Job: carry the force of a hand rivet gun's lever through the turning joint to the rocker in its head. It pushes with up to 6 kN. When a user wrenches the handles apart to free the jaws, it pulls with about 1.2 kN.

All distances are from the axis of the rocker's trunnion, along the rod:
- That trunnion is 10.85 mm round, tapped M5 right through, with a 90° countersink that is 8.3 mm wide at 5.4 mm and narrows to 5 mm at 3.75 mm.
- From 19 to 44 mm it passes a sleeve with a 7.9 mm bore, and needs 0.7 mm of room a side there. It is put in through this sleeve from the lever's end.
- At 55.8 mm its end face bears on the lever's trunnion, in a T-slot 7 mm wide at the neck; the pocket is 10.5 mm wide and 2.7 mm deep. It must turn freely there.

Greased; 50,000 a year.

It is a long screw: cold headed from 23MnB4, thread rolled, hardened to class 10.9. The shank is 6.5 mm, as the sleeve's bore less 0.7 mm a side allows, and 6 kN on 33 mm² is 181 MPa.

The thrust shouldn't pass through an M5 thread. A 45° shoulder seats in the countersink instead: 6 kN on 13.6 mm² is about 440 MPa, well inside class 10.9. A relief of 3.8 mm under the shoulder lets it seat. Apart from the tightening, the relief carries only the pull, 1.2 kN on 11.3 mm², or 106 MPa. The thread stops 4 mm beyond the axis, inside the trunnion.

The head, 10 mm across and 2.5 mm high, turns in the T-slot with 0.5 mm of room across and 0.2 mm in height. A slot 1 mm wide and deep in its face lets a screwdriver run the rod home through the sleeve. Thread-locker, on a thread kept free of grease, stops it from unscrewing as the head is turned.

The part in FreeCAD (millimetres):

```python
"""Push rod. A link that pushes and pulls: screwed home in the rocker's trunnion, led loosely by the sleeve, free to turn in the lever's."""

import FreeCAD as App
import Part
from FreeCAD import Vector

CRANK_AT = 22
HEEL_AT = -33.8
ROD_D = 6.5
ROD_HEAD = (10, 2.5)
ROD_SLOT = 1
ROD_SEAT = 4.5
ROD_THREAD = 5
ROD_TAIL = 4
ROD_RELIEF = (3.8, 1.2)
ROD_LEN = CRANK_AT - HEEL_AT
ROD_NECK = ROD_SEAT - (ROD_D - ROD_THREAD) / 2


def rod_profile(tip=0.5, edge=0.4):
    """About the axis of the rocker's trunnion; the top of its head lies on the axis of the lever's trunnion."""
    thread, shank, head = ROD_THREAD / 2, ROD_D / 2, ROD_HEAD[0] / 2
    relief, wide = ROD_RELIEF[0] / 2, ROD_RELIEF[1]
    return [
        (0, -ROD_TAIL),
        (thread - tip, -ROD_TAIL),
        (thread, tip - ROD_TAIL),
        (thread, ROD_NECK - wide),
        (relief, ROD_NECK - wide),
        (relief, ROD_NECK),
        (thread, ROD_NECK),
        (shank, ROD_SEAT),
        (shank, ROD_LEN - ROD_HEAD[1]),
        (head, ROD_LEN - ROD_HEAD[1]),
        (head, ROD_LEN - edge),
        (head - edge, ROD_LEN),
        (0, ROD_LEN),
    ]


points = [Vector(x, 0, z) for x, z in rod_profile()]
profile = Part.Face(Part.makePolygon(points + points[:1]))
rod = profile.revolve(Vector(0, 0, 0), Vector(0, 0, 1), 360)

# screwdriver slot
slot = Part.makeBox(
    2 * ROD_HEAD[0], ROD_SLOT, 2 * ROD_SLOT,
    Vector(-ROD_HEAD[0], -ROD_SLOT / 2, ROD_LEN - ROD_SLOT),
)

result = rod.cut(slot)
Part.show(result)
```
